- Job: the quadcopter's backbone, to which arms, boards and covers fasten. 400 a year.
- Datum: aircraft centre, y aft, mm.
- Four arms bear on the underside, 37° to x, aimed at motor axes (±165, ±141). M3 screws from below, 161 and 185 inboard of each axis, need captive threads here.
- M3 screws pass at (±15.25, ±15.25), (±25, -57), (±25, 80), (±17, ±46), (±22, -77), (±22, 94) and (±12, -68).
- Radio at (0, 67): M2 on a 20 square; a 13 x 28 heat-sink boss with R2 corners passes between.
- A 17.4 x 23 heat-sink boss with R3.7 corners passes at the centre.
- Covers leave 62.8 across, y from -82.4, and rear ends of R6.9 about (±24.5, 97.5); between these the rear cover curves in, on R36.9, to y 96.9 at the middle. The front cover's recess has a 0.8 round along its top corner. Hoods over the arm roots leave 16.6 across, to 155.7 inboard of the axes.
- Load: 30 N up at each motor axis.

Each arm brings 30 N x 161 mm = 4.8 N m to its outer screw, so the plate must be stiff and must hold steel threads. I choose 3 mm 6061-T6: press nuts clinch in it, while 7075 is too hard for them. Their holes are 4.25 mm, +0.08/-0, because the shanks measure up to 4.22 mm: a 4.2 mm hole would be up to 0.02 mm too tight for them.

The outline is routed from sheet, tumbled and anodised. It is 62.2 mm wide, which leaves 0.3 mm to the covers on each side. A 16 mm wide ear runs out over each arm root to 156 mm from the motor axis, so the clamping reaches past the outer screw. The ears' inner corners are rounded for the cutter and against notches.

The centre hatch is 18 x 26 mm and the radio's window 14 x 29 mm, both with play round their heat sinks. A third window, 16 x 18 mm, lies near the front. A 0.6 mm chamfer on the top edge clears the round in the front cover's recess.

CAD program (build123d, mm):

```python
"""Main plate; z = 0 is its underside, on which the arms bear."""

import math
from build123d import *

BOTH = (-1, 1)
MOTOR_X, MOTOR_Y, ARM_ANGLE = 165, 141, 37
ARM_SCREWS = (-185, -161)  # along the arm from the motor axis
M3_CLEAR = 3.2
M2_CLEAR = 2.2
PRESS_NUT_HOLE = 4.25  # +0.08/-0, for shanks of up to 4.22
PLATE_T = 3
PLATE_EDGE = 0.6  # the main plate's chamfer clears the round in the nose's recess
BODY_W, WALL, PLAY = 66, 1.6, 0.3
PLATE_W = BODY_W - 2 * (WALL + PLAY)
EAR_W = 16
EAR_END = -156
HATCH_W, HATCH_L, HATCH_R = 18, 26, 5  # through the plate's middle
STACK_PITCH, RADIO_PITCH, RADIO_Y = 30.5, 20, 67  # standard 30.5 mm and 20 mm board patterns
STACK = [(i * STACK_PITCH / 2, j * STACK_PITCH / 2) for i in BOTH for j in BOTH]
RADIO_HOLES = [(i * RADIO_PITCH / 2, j * RADIO_PITCH / 2) for i in BOTH for j in BOTH]
CORNER_POSTS = [(i * 25, y) for y in (-57, 80) for i in BOTH]
INNER_POSTS = [(i * 17, j * 46) for j in BOTH for i in BOTH]
POSTS = CORNER_POSTS + INNER_POSTS
SKID_PITCH = 44
SKID_YS = (-77, 94)
SKID_HOLES = [(i * SKID_PITCH / 2, y) for y in SKID_YS for i in BOTH]
NOSE_HOLES = [(i * 12, -68) for i in BOTH]
NOSE_FRONT = -84
TAIL_FRONT = 87
TAIL_DIP = 98.5
ANTENNA_X = 24.5
ANTENNA_Y = 97.5
SINK_BOSS_W = 13
SINK_BOSS_L = 28
ROTORS = [("front left", -1, -1, 1, 70), ("front right", 1, -1, -1, 6), ("rear left", -1, 1, -1, 29), ("rear right", 1, 1, 1, 69)]


def at_arm(side, end, along=0, z=0):
    """A place on an arm's centre line, x pointing outward."""
    heading = math.degrees(math.atan2(end * math.sin(math.radians(ARM_ANGLE)), side * math.cos(math.radians(ARM_ANGLE))))
    return Location((side * MOTOR_X, end * MOTOR_Y, z), (0, 0, heading)) * Pos(along, 0, 0)


def on_arms(along=0, z=0):
    return [at_arm(side, end, along, z) for _, side, end, _, _ in ROTORS]


def eared_outline(front, rear, grow=0.0, more=0.0):
    """The plates' outline between front and rear with an ear over each arm root; the ears may grow more than the sides."""
    with BuildSketch() as s:
        with Locations((0, (front + rear) / 2)):
            Rectangle(PLATE_W + 2 * grow, rear - front)
        with Locations(on_arms(EAR_END + grow + more)):
            Rectangle(40, EAR_W + 2 * (grow + more), align=(Align.MAX, Align.CENTER))
        tips = lambda v: abs(v.X) > PLATE_W / 2 + grow + 0.1
        roots = lambda v: not tips(v) and abs(v.Y) < 58
        corners = [(v.X, v.Y) for v in s.vertices() if tips(v)]
        fillet([v for v in s.vertices() if roots(v)], 2.1 - grow)
        fillet([v for v in s.vertices() if any(math.dist((v.X, v.Y), c) < 0.01 for c in corners)], 1.2 + grow)
    return s.sketch


def tail_plan(inset=0.0, front=TAIL_FRONT):
    """The two round rear ends, with a hollow between them."""
    ear = BODY_W / 2 - ANTENNA_X
    rise = ANTENNA_Y - TAIL_DIP
    hollow = (ANTENNA_X ** 2 + rise ** 2 - ear ** 2) / (2 * (ear + rise))
    lean = math.asin(ANTENNA_X / (hollow + ear))
    r = ear - inset
    touch = (ANTENNA_X - r * math.sin(lean), ANTENNA_Y + r * math.cos(lean))
    with BuildSketch() as s:
        with BuildLine():
            Polyline((-ANTENNA_X - r, ANTENNA_Y), (-ANTENNA_X - r, front), (ANTENNA_X + r, front), (ANTENNA_X + r, ANTENNA_Y))
            for i in BOTH:
                ThreePointArc((i * (ANTENNA_X + r), ANTENNA_Y), (i * ANTENNA_X, ANTENNA_Y + r), (i * touch[0], touch[1]))
            ThreePointArc(touch, (0, TAIL_DIP - inset), (-touch[0], touch[1]))
        make_face()
    return s.sketch


front = NOSE_FRONT + WALL + PLAY
with BuildPart() as plate:
    extrude(eared_outline(front, TAIL_FRONT), amount=PLATE_T)
    extrude(tail_plan(WALL + PLAY), amount=PLATE_T)
    fillet(plate.edges().filter_by(Axis.Z).group_by(Axis.Y)[0], 3)
    chamfer(plate.edges().group_by(Axis.Z)[-1], PLATE_EDGE)
    with BuildSketch():
        RectangleRounded(HATCH_W, HATCH_L, HATCH_R)
        with Locations((0, -52)):
            RectangleRounded(16, 18, 5)
        with Locations((0, RADIO_Y)):
            RectangleRounded(SINK_BOSS_W + 1, SINK_BOSS_L + 1, 2.5)
    extrude(amount=PLATE_T, mode=Mode.SUBTRACT)
    with Locations([place for x in ARM_SCREWS for place in on_arms(x)]):
        Hole(PRESS_NUT_HOLE / 2)
    with Locations(STACK + POSTS + SKID_HOLES + NOSE_HOLES):
        Hole(M3_CLEAR / 2)
    with Locations([(x, RADIO_Y + y) for x, y in RADIO_HOLES]):
        Hole(M2_CLEAR / 2)

result = plate.part
```
